This is the starboard half of a sailing drone's rudder blade. It meets a port half on the blade's centre plane, and the two close round a steel stock.

Datum: the stock's axis; heights above the keel's foot, in mm.

- Stock: 12 diameter, with three 5 mm steel pins through it at heights 250, 325 and 400. They reach 44 behind the axis.
- Hinge bushes: faces at 127.4 and 440.6. They need 1.2 of end play in all, since the hinges draw together in the cold.
- The keel's trailing edge is 18 ahead of the axis; the blade swings 44° to each side.
- Side area at least 0.023 m², and no more than 3 N m about the stock at 4 knots.
- Sea water and sun, -15 to 45 °C.
- 8 a year.

Two halves bonded round the stock need no deep drilling: each gets a half-round groove for the stock and three for the pins. If the bond to the stock ever fails, the pins still carry the 3 N m, 1 N m each, which is 81 MPa in 5 mm steel.

The half is routed from ASA plate on both faces. It is 312 mm tall, which gives the end play. The nose is an 11 mm radius about the stock, so it keeps 7 mm from the keel at every angle. A straight flank runs to the tail, 83 mm behind the axis, where the half is 2 mm thick.

The lower aft corner is cut off, 60 by 115 mm. The area is then 0.026 m², centred 32 mm behind the axis: 67 N gives 2.2 N m. Over the pin grooves' ends at least 3 mm of wall remains.

CAD program (FreeCAD, mm):

```python
"""Rudder half starboard."""

import math
import FreeCAD as App
import Part
from FreeCAD import Vector

GLUE_LINE = 0.1
BLADE_FOOT, BLADE_H, BLADE_AFT, BLADE_NOSE_R, BLADE_TAIL_T, BLADE_CUT = 128, 312, 83, 11, 4, (60, 115)
STOCK_D = 12
TANG_D, TANG_L, TANG_Z = 5, 50, (250, 325, 400)


def bore(shape, places, direction, diameter, depth):
    """The shape with holes that go from each place along direction."""
    for place in places:
        shape = shape.cut(Part.makeCylinder(diameter / 2, depth, place, direction))
    return shape


def blade_flank():
    """The port side of the blade's section: a round nose, and a straight run to the tail."""
    tail = (-BLADE_AFT, BLADE_TAIL_T / 2)
    angle = math.atan2(tail[1], tail[0]) - math.acos(BLADE_NOSE_R / math.hypot(*tail))
    start, middle, end = [
        Vector(BLADE_NOSE_R * math.cos(a), BLADE_NOSE_R * math.sin(a), BLADE_FOOT)
        for a in (0, angle / 2, angle)
    ]
    nose = Part.Arc(start, middle, end).toShape()
    run = Part.makeLine(end, Vector(*tail, BLADE_FOOT))
    return [nose, run]


def blade_outline():
    top = BLADE_FOOT + BLADE_H
    return [(BLADE_NOSE_R, BLADE_FOOT), (BLADE_NOSE_R, top), (-BLADE_AFT, top), (-BLADE_AFT, BLADE_FOOT + BLADE_CUT[1]), (BLADE_CUT[0] - BLADE_AFT, BLADE_FOOT)]


def make_rudder_half_port():
    tail = Vector(-BLADE_AFT, BLADE_TAIL_T / 2, BLADE_FOOT)
    tail_middle = Vector(-BLADE_AFT, 0, BLADE_FOOT)
    nose_tip = Vector(BLADE_NOSE_R, 0, BLADE_FOOT)
    section = Part.Wire(blade_flank() + [Part.makeLine(tail, tail_middle), Part.makeLine(tail_middle, nose_tip)])
    half = Part.Face(section).extrude(Vector(0, 0, BLADE_H))

    corner = [Vector(x, -BLADE_NOSE_R, z) for x, z in blade_outline()[3:] + [(-BLADE_AFT, BLADE_FOOT)]]
    corner = Part.Face(Part.makePolygon(corner + corner[:1]))
    half = half.cut(corner.extrude(Vector(0, 3 * BLADE_NOSE_R, 0)))

    half = bore(half, [Vector(0, 0, BLADE_FOOT + BLADE_H)], Vector(0, 0, -1), STOCK_D + GLUE_LINE, BLADE_H)
    aft = Vector(-1, 0, 0)
    half = bore(half, [Vector(0, 0, z) for z in TANG_Z], aft, TANG_D, TANG_L - STOCK_D / 2 + 1)
    for z in TANG_Z:
        end = Vector(STOCK_D / 2 - TANG_L - 1, 0, z)
        half = half.cut(Part.makeSphere(TANG_D / 2, end, aft, 0, 90, 360))
    return half.removeSplitter()


result = make_rudder_half_port().mirror(Vector(0, 0, 0), Vector(0, 1, 0))
Part.show(result)
```
